The first bone of a robot's finger turns 80° on a knuckle pin, which is the datum, and carries the fingertip on a second pin 38 mm further down. Both neighbours have tongues 7.4 mm wide, bored for 2 mm pins. A linear servo pushes a third 2 mm pin to bend the finger and pulls it to straighten it, with up to 85 N; on the straight finger this pin lies 3.8 mm toward the back of the hand and 3.2 mm above the knuckle. A flat link 1.5 mm thick crosses the bone on its centre plane and curls the tip. The straight fingertip stops with two shoulders against the bone's end, 4.5 mm below the second pin and 1.5 to 4.5 mm to the back of it. Pushed backward with 12 N at the tip, 83 mm from the knuckle, the straight finger must stop on two shelves of the hand, whose faces lie 1.5 mm to the palm side of the pin and begin 5.7 mm above it. A loose skin leaves a squarish oval of about 14 × 13 mm. Each robot has eight, so 160 are made a year.

Two forks, a crank and a way for the link are needed inside 14 × 13 mm. PA12 powder printing makes them in one piece, 12 mm wide and 11.6 mm deep with rounded corners.

Each fork is 8 mm wide, which gives the 7.4 mm tongues 0.3 mm a side and leaves 2 mm cheeks. The crank pin's 85 N bears on 2 × 2 × 2 mm = 8 mm², or 11 MPa. All pin seats are printed 0.03 mm small and reamed, so that knurled pins grip in them and turn only in the neighbours.

The cheeks run on above the knuckle as heels, 8 mm long. Pushed back, the finger brings 12 × 0.083 = 1 N m on them. At a lever of about 6.9 mm that is 145 N on 9 mm², or 16 MPa, which the nylon bears.

A 2.2 mm slot lets the link cross, and most of it is closed by a 2 mm back wall. At the middle joint the back of the cheeks is squared off as a stop for the fingertip.

The part in CadQuery (millimetres):

```python
"""Proximal bone."""

import math
import cadquery as cq

PIVOT_PIN = 2
PIN_PILOT = 0.03  # a knurled pin's seat is printed so much under size, and reamed to size
FAR = 400  # beyond any piece
PROXIMAL = {"long": 38, "short": 38, "thumb": 29}
BONE_HALF = 6
BONE_R = 5.8
EAR_R = 4.5
FORK_HALF = 4
CRANK_R = 5
PIN_ANGLE = 40
CRANK_PIN = (CRANK_R * math.cos(math.radians(PIN_ANGLE)), CRANK_R * math.sin(math.radians(PIN_ANGLE)))
HEEL = (1.5, 8)
BACK_STOP = (1.5, 4.8)


def block(x0, x1, y0, y1, z0, z1):
    return cq.Workplane("XY", origin=(x0, y0, z0)).box(x1 - x0, y1 - y0, z1 - z0, centered=False)


def between(z0, z1):
    return block(-FAR, FAR, -FAR, FAR, z0, z1)


def bone_room(z0, z1):
    return (
        cq.Workplane("XY", origin=(0, 0, z0))
        .rect(2 * BONE_HALF, 2 * BONE_R)
        .extrude(z1 - z0)
        .edges("|Z")
        .fillet(2.5)
    )


length = PROXIMAL["long"]

shank = (
    cq.Workplane("YZ")
    .center(0, -length / 2)
    .slot2D(length + 2 * EAR_R, 2 * EAR_R, 90)
    .extrude(BONE_HALF, both=True)
)
body = (
    cq.Workplane("YZ")
    .center(0, -length / 2)
    .rect(2 * BONE_R, length - 6)
    .extrude(BONE_HALF, both=True)
)
crank = (
    cq.Workplane("YZ")
    .center(CRANK_PIN[0] / 2, CRANK_PIN[1] / 2)
    .slot2D(CRANK_R + 4.6, 4.6, PIN_ANGLE)
    .extrude(BONE_HALF, both=True)
)
heel = (
    cq.Workplane("YZ")
    .polyline([
        (-HEEL[0], 0),
        (CRANK_PIN[0] + 1, CRANK_PIN[1] + 1),
        (HEEL[0], HEEL[1] - 0.8),
        (0, HEEL[1]),
        (-HEEL[0], HEEL[1]),
    ])
    .close()
    .extrude(BONE_HALF, both=True)
)
# meets the shoulders of the next bone
back_stop = block(-BONE_HALF, BONE_HALF, 0, BACK_STOP[1], -length - EAR_R, -length + EAR_R)

pin_holes = (
    cq.Workplane("YZ")
    .pushPoints([(0, 0), (0, -length), CRANK_PIN])
    .circle((PIVOT_PIN - PIN_PILOT) / 2)
    .extrude(20, both=True)
)

bone = (
    shank.union(body)
    .union(crank)
    .union(heel)
    .union(back_stop)
    .intersect(bone_room(-length - 9, 0.2).union(between(0.2, 9)))
    .cut(block(-FORK_HALF, FORK_HALF, -9, 9, -7, 9))
    .cut(block(-FORK_HALF, FORK_HALF, -9, 9, -length - 9, 7 - length))
    .cut(block(-1.1, 1.1, -9, 3.8, -length, 0))
    .cut(block(-1.1, 1.1, -9, 9, -length, 14 - length))
    .cut(pin_holes)
)

result = bone
```
